A small cast pedestal carries the power socket on top of our servo motor, and the joint under its foot must survive hosing down, IP67. I need the seal for it.

The foot is 39.5 mm square outside. Inside that, a bare metal lip, 34.4 square with 2 mm corners, stands 0.8 mm proud and rests on the motor's flat seat, which is 42 wide. The lip carries the earth connection, so nothing may get under it. Four M3 screws on a 27 mm square pull the pedestal down; they pass inside the lip.

One per motor, 8,000 a year.

The lip fixes the gap at 0.8 mm however hard the screws are pulled, so thickness alone sets the squeeze. 1 mm of soft nitrile gives 20%, and the screws still clamp metal on metal.

The shape is a plain square frame. The opening is 35 mm, 0.3 clear of the lip on each side, so the rubber drops over it and can't creep underneath and break the earth path. The outside is 40 mm with 3 mm corners. That covers the foot to its edge and stays on the seat. The band is 2.5 mm wide.

The screws lie inside the opening, so it needs no holes. It is cut from sheet on a steel-rule die.

CAD program (CadQuery, mm):

```python
"""Pedestal gasket."""

import cadquery as cq

GASKET_T = 1
PEDESTAL_W = 39
PEDESTAL_LIP_W = 34.4  # stands bare on the frame inside the gasket: its stop, and the pedestal's earth


def pedestal_lip(play=0.0):
    return (
        cq.Workplane("XY")
        .box(PEDESTAL_LIP_W + play, PEDESTAL_LIP_W + play, GASKET_T, centered=(True, True, False))
        .edges("|Z")
        .fillet(2)
    )


gasket = (
    cq.Workplane("XY")
    .box(PEDESTAL_W + 1, PEDESTAL_W + 1, GASKET_T, centered=(True, True, False))
    .edges("|Z")
    .fillet(3)
    .cut(pedestal_lip(0.6))
)

result = gasket
```
